The drive wheels of a robotic mower have glass-filled nylon discs. Nylon alone would not hold a shaft key, so each disc is moulded round this hub.

- Shaft: stainless steel, 11.98 mm across, with a 4 × 4 × 14 mm parallel key that stands 7.5 mm from the axis at its top.
- The hub sits against a 16 mm sleeve; the shaft ends 16.5 mm beyond it. An M5 screw in the shaft's end, with a 20 mm washer, must clamp the hub and not the shaft.
- The nylon boss round the hub is 15 mm long and 29.4 mm across at its thin end.
- Torque: 17 N m at peak, both ways. The wheel must not creep along the hub either.
- Wet grass; the wheel comes off for service.
- 6,000 a year.

Two joints have to carry 17 N m: the key and the nylon. At the key the force is 17 / 0.00675 = 2,520 N on about 1.5 × 10 mm, or 170 MPa. Aluminium 6061-T6 yields at about 275 MPa, so it will do, and it turns quickly. In the wet it corrodes against the stainless shaft, and with only 0.02 mm of play it could seize there, so the bore and keyway must be greased each time the wheel goes on.

Outside, the hub is a hexagon, 22 mm across flats, so the nylon is held by shape and not by adhesion. Six half-flats, 6.35 mm wide and gripped over 12 mm, see about 18 MPa at their corners. The corners reach 25.4 mm across, which leaves 2 mm of nylon over them. A groove, 3 mm wide and 21 mm across at its floor, fills with nylon and locks the disc lengthwise.

The hub is 17 mm long, 0.5 mm more than the shaft beyond the sleeve, so the washer clamps the hub. The 12 mm bore has a lead-in, and the 4 mm keyway is broached right through, 0.3 mm clear over the key.

CAD program (build123d, mm):

```python
"""Wheel hub."""

from build123d import *

HUB_AF, HUB_L, HUB_GROOVE = 22, 17, (21, 7, 10)
SHAFT_D = 12
KEY_W = 4
KEYWAY_TO = 7.8


def outline(corners):
    """A face through (u, v) or (u, v, radius) corners."""
    with BuildSketch() as sketch:
        with BuildLine():
            Polyline([c[:2] for c in corners], close=True)
        make_face()
        for u, v, *radius in corners:
            if radius and radius[0]:
                fillet(sketch.vertices().sort_by_distance((u, v, 0))[0], radius[0])
    return sketch.sketch


def turned(corners):
    """A solid about z, from (r, z) or (r, z, radius) corners."""
    with BuildPart() as part:
        with BuildSketch(Plane.XZ):
            add(outline(corners))
        revolve(axis=Axis.Z)
    return part.part


def tube(bore, outside, z0, z1):
    return turned([(bore / 2, z0), (outside / 2, z0), (outside / 2, z1), (bore / 2, z1)])


def hub_blank():
    """A hexagon with a groove, which keys it in the disc."""
    with BuildPart() as blank:
        with BuildSketch():
            RegularPolygon(HUB_AF / 2, 6, major_radius=False)
        extrude(amount=HUB_L)
        add(tube(HUB_GROOVE[0], 30, *HUB_GROOVE[1:]), mode=Mode.SUBTRACT)
    return blank.part


with BuildPart() as hub:
    add(hub_blank())
    add(turned([(0, 0), (SHAFT_D / 2 + 0.5, 0), (SHAFT_D / 2, 0.5), (SHAFT_D / 2, HUB_L), (0, HUB_L)]), mode=Mode.SUBTRACT)
    Box(KEYWAY_TO, KEY_W, HUB_L, align=(Align.MIN, Align.CENTER, Align.MIN), mode=Mode.SUBTRACT)

result = hub.part
```
